The rear axle of a patrol robot swings on two pivots, and each needs a fixed journal between bolt and bushes. An M12 bolt, tightened to 60 N m, passes through two mild steel lugs 5 mm thick and 58.8 mm apart. Between them swings a tube with two acetal bushes for an 18 mm journal, 58 mm long over the bushes' flanges. It turns about 7 degrees each way under up to 1.7 kN. The pivot hangs in road spray without grease, and 80 journals are needed a year.

The bolt must clamp something solid, or it would squeeze the bushes and lock the pivot. The sleeve is 58.6 mm long: 0.2 less than the gap, so it slips in and the lugs close onto it, and 0.6 more than the bushed tube, which stays free to swing.

At 60 N m the bolt pulls with about 60/(0.2 × 0.012) = 25 kN. With a bore of 12.4 and an outside of 18 mm, the sleeve's section carries 187 MPa, and its end faces press the lugs with about 214 MPa. That is close to the lugs' yield of 235, so the torque must not be exceeded.

I turn it from cold-drawn 316 bar. The running surface can't be painted, and rust would wear the acetal. Stainless 420, with about 13% chromium and no molybdenum, would rust and pit in salted road spray; 316 has about 2% molybdenum against that. The bar is ordered with a yield of at least 350 MPa, which bears the 187 and 214 MPa above; annealed 316, at about 205, would yield at the ends. Both ends are faced, and 0.3 mm chamfers outside lead it into the bushes.

The model, in OpenSCAD:

```openscad
// Cradle sleeve, of cold-drawn 316 with a yield of at least 350 MPa.

$fn = 96;

PIVOT_PLAY = 0.8;
BUSH_FLANGE = 1;
SLEEVE_FIT = 0.2;   // in the fork
SLEEVE_PLAY = 0.4;  // round the bolt
SLEEVE_EDGE = 0.3;  // lead-in

CRADLE_BOLT = 12;
CRADLE_JOURNAL = 18;
CRADLE_TUBE = 56;
CRADLE_GAP = CRADLE_TUBE + 2 * BUSH_FLANGE + PIVOT_PLAY;

module pivot_sleeve_profile(bolt, outside, fork) {
    r = (bolt + SLEEVE_PLAY) / 2;
    big = outside / 2;
    length = fork - SLEEVE_FIT;
    e = SLEEVE_EDGE;
    polygon([
        [r, 0], [big - e, 0], [big, e],
        [big, length - e], [big - e, length], [r, length]
    ]);
}

rotate_extrude()
    pivot_sleeve_profile(CRADLE_BOLT, CRADLE_JOURNAL, CRADLE_GAP);
```
